Front wheel for a solar toy car of about 19 g, two per car, 600,000 a year.

The axle is steel wire, Ø1.0 × 43 mm, with a straight knurl 2.5 mm long near each end, stopping 0.65 mm short of it. It turns with its wheels in a chassis 35 mm wide, and its centre runs 7.5 mm above the table. Leave 0.2 mm between wheel and chassis on each side. That puts 3.8 mm of axle inside each wheel.

The factory presses the wheels on once. They must then stay on while a child clicks the whole axle in and out of the car. Toy safety rules mean the wire's end may not show or work through. There is only 0.18 mN·m to drive the car, so keep the wheel light and true.

The axle height fixes the diameter at 15 mm. The rest is about pressing a wheel onto thin wire without bending it. A 43 mm wire of 1 mm buckles at π² × 205,000 × 0.049 / 43² = 54 N, so a tight bore over the full depth is out.

The bore guides the wire at 1.03 mm and grips at 0.985 mm only on the last 0.9 mm, and the knurl bites beside that land. I estimate 45 N to press it on, which is close to the limit and has to be tested. The bore is blind, with 1.0 mm of plastic over the wire's end.

The wheel is 4.8 mm wide. It is a 1.2 mm rim and a thin face round a 3.2 mm hub, open at the back, with three slots through the face. Moulded in ABS, it is light and comes off a plain core.

The part in build123d (millimetres):

```python
"""Small wheel."""

from math import radians, tan
from build123d import *

WALL = 1.1
DRAFT = 0.6
PLAY = 0.2  # running fits
ROD_D = 1.0
ROD_BORE = ROD_D - 0.015  # the wheel is pressed on once and stays
ROD_LAND = 0.9  # the wheel grips the wire on a short land only, to keep the pressing force under what bends the wire
ROD_PLAY = 0.03
FRONT_BLOCK_Y = (6.0, 17.5)
AXLE_L = 43
SMALL_BORE = AXLE_L / 2 - FRONT_BLOCK_Y[1] - PLAY
SMALL_WHEEL_D = 15
SMALL_WHEEL_W = 4.8
ROOT_T = 2.2
CUT = Mode.SUBTRACT


def level(x, y, z):
    """A plane at the first height of z that looks toward the second."""
    return Plane((x, y, z[0]), x_dir=(1, 0, 0), z_dir=(0, 0, 1 if z[1] > z[0] else -1))


def post(x, y, z, d, draft=0.0, tip=0.0, mode=Mode.ADD):
    """An upright pin or boss from z[0] to z[1], with a chamfer of tip at its far end."""
    height = abs(z[1] - z[0])
    end = d / 2 - height * tan(radians(draft))
    top = [(end, height - tip), (end - tip, height)] if tip else [(end, height)]
    return turned(level(x, y, z), [(0, 0), (d / 2, 0), *top, (0, height)], mode)


def socket(x, y, z, d, lead=0.2):
    """A round hole with a lead-in, from its mouth at z[0] to z[1]."""
    depth = abs(z[1] - z[0])
    return turned(level(x, y, z), [(0, 0), (d / 2 + lead, 0), (d / 2, lead), (d / 2, depth), (0, depth)], CUT)


def rod_socket(depth):
    """A blind bore for a wire's end, from z = 0 upward: it guides the wire in, and grips it at the bottom."""
    socket(0, 0, (0, depth), ROD_BORE)
    socket(0, 0, (0, depth - ROD_LAND), ROD_D + ROD_PLAY)


def turned(plane, points, mode=Mode.ADD):
    """A profile of (radius, height) revolved about the plane's normal."""
    with BuildSketch(Plane(plane.origin, x_dir=plane.x_dir, z_dir=-plane.y_dir)) as profile:
        Polygon(*points, align=None)
    return revolve(profile.sketch, Axis(plane.origin, plane.z_dir), mode=mode)


def wheel(d, width, cap_d, groove_d, groove_depth, inside):
    """A rim, open toward -Z, and a face with a ring groove round a domed cap."""
    r = d / 2
    with BuildPart() as disc:
        with BuildSketch(Plane.XZ):
            with BuildLine():
                face, floor = width, width - groove_depth
                Polyline((0, inside), (cap_d / 2 - 0.8, floor - WALL), (groove_d / 2 + 0.4, floor - WALL), (r - 1.3, floor - WALL + 0.5),
                         (r - 1.2, 0), (r, 0), (r, ROOT_T), (r - 0.06, face - 0.8))
                RadiusArc((r - 0.06, face - 0.8), (r - 0.9, face), -0.9)
                Polyline((r - 0.9, face), (groove_d / 2 + 0.4, face), (groove_d / 2, floor), (cap_d / 2, floor))
                TangentArc((0, face), (cap_d / 2, floor), tangent=(1, 0))
                Line((0, face), (0, inside))
            make_face()
        revolve(axis=Axis.Z)
    return disc.part


with BuildPart() as small:
    add(wheel(SMALL_WHEEL_D, SMALL_WHEEL_W, 6, 7.6, 0.6, 3.3))
    post(0, 0, (0, 3.6), 3.2, -DRAFT)
    rod_socket(SMALL_BORE)
    with BuildSketch():
        with PolarLocations(4.2, 3):
            SlotOverall(3.4, 1.8, rotation=90)
    extrude(amount=SMALL_WHEEL_W, mode=CUT)

result = small.part
```
